Two facing ring magnets pass the drive through the capsule wall of a robot fish. Each needs a hub to join it to its shaft. One hub runs in damp air, the other in fresh water, and the same part must serve both.

Measured from the magnet's back face, positive toward the wall:

- Magnet: ferrite ring, bore 7 mm, outside 14, 2.5 thick.
- Shaft: 1.5 mm seat with a straight knurl, 1.62 over its ridges, and a 2 mm shoulder at -2.4 mm.
- A fixed bearing cup, 3.2 mm across, surrounds the shaft and reaches back to +0.3 mm. Its housing, 5.6 mm across, reaches back to +1.1 mm. The hub must touch neither.
- Torque 1.3 mN m. The magnets also pull the hub off the shoulder with 0.7 N.
- 40,000 a year.

The magnet and the shaft are both best held by adhesive, since ferrite is brittle and a press fit could split a hub this small. ABS bonds well and moulds cleanly, so one tool makes both hubs.

A 10 mm flange, 1.2 thick, backs the magnet. A 6.8 mm spigot, 0.6 high, centres it in its 7 mm bore.

The bearing cup would strike a plain spigot, so I sink a 4.2 mm recess into it, 0.8 deep. That leaves 0.5 mm round the cup and 0.5 beyond its end. The spigot also stops 0.5 mm short of the cup's housing.

The sleeve behind runs back to the shoulder, which sets the magnet's place. Its 1.68 mm bore leaves room for glue over 2.2 mm of length, or 11.6 mm². The torque loads that bond with 1.3 / 0.84 = 1.5 N, about 0.13 MPa, and the pull adds 0.06.

CAD program (OpenSCAD, mm):

```openscad
// Magnet hub. Bonded on a knurl, against its shaft's shoulder.

$fn = 96;
eps = 0.01;

WALL = 1.2;
PIN_KEYED = 1.68;  // bore, bonded over the shaft's knurl, which is 1.62 over its ridges
COUPLING_MAGNET = [7, 14, 2.5];
HUB_FLANGE_D = 10;
HUB_L = 2.4;
HUB_SPIGOT = 0.6;
HUB_RECESS = 0.8;  // the pivot cup reaches into the recess
PROP_HUB_D = 4.2;

module hub() {
    difference() {
        union() {
            translate([0, 0, -HUB_L])
                cylinder(d = PROP_HUB_D, h = HUB_L);
            translate([0, 0, -WALL])
                cylinder(d = HUB_FLANGE_D, h = WALL);
            translate([0, 0, -eps])
                cylinder(r = COUPLING_MAGNET[0] / 2 - 0.1, h = HUB_SPIGOT + eps);
        }
        translate([0, 0, HUB_SPIGOT - HUB_RECESS])
            cylinder(d = PROP_HUB_D, h = HUB_RECESS + eps);
        translate([0, 0, -HUB_L - eps])
            cylinder(d = PIN_KEYED, h = HUB_L + eps);
    }
}

hub();
```
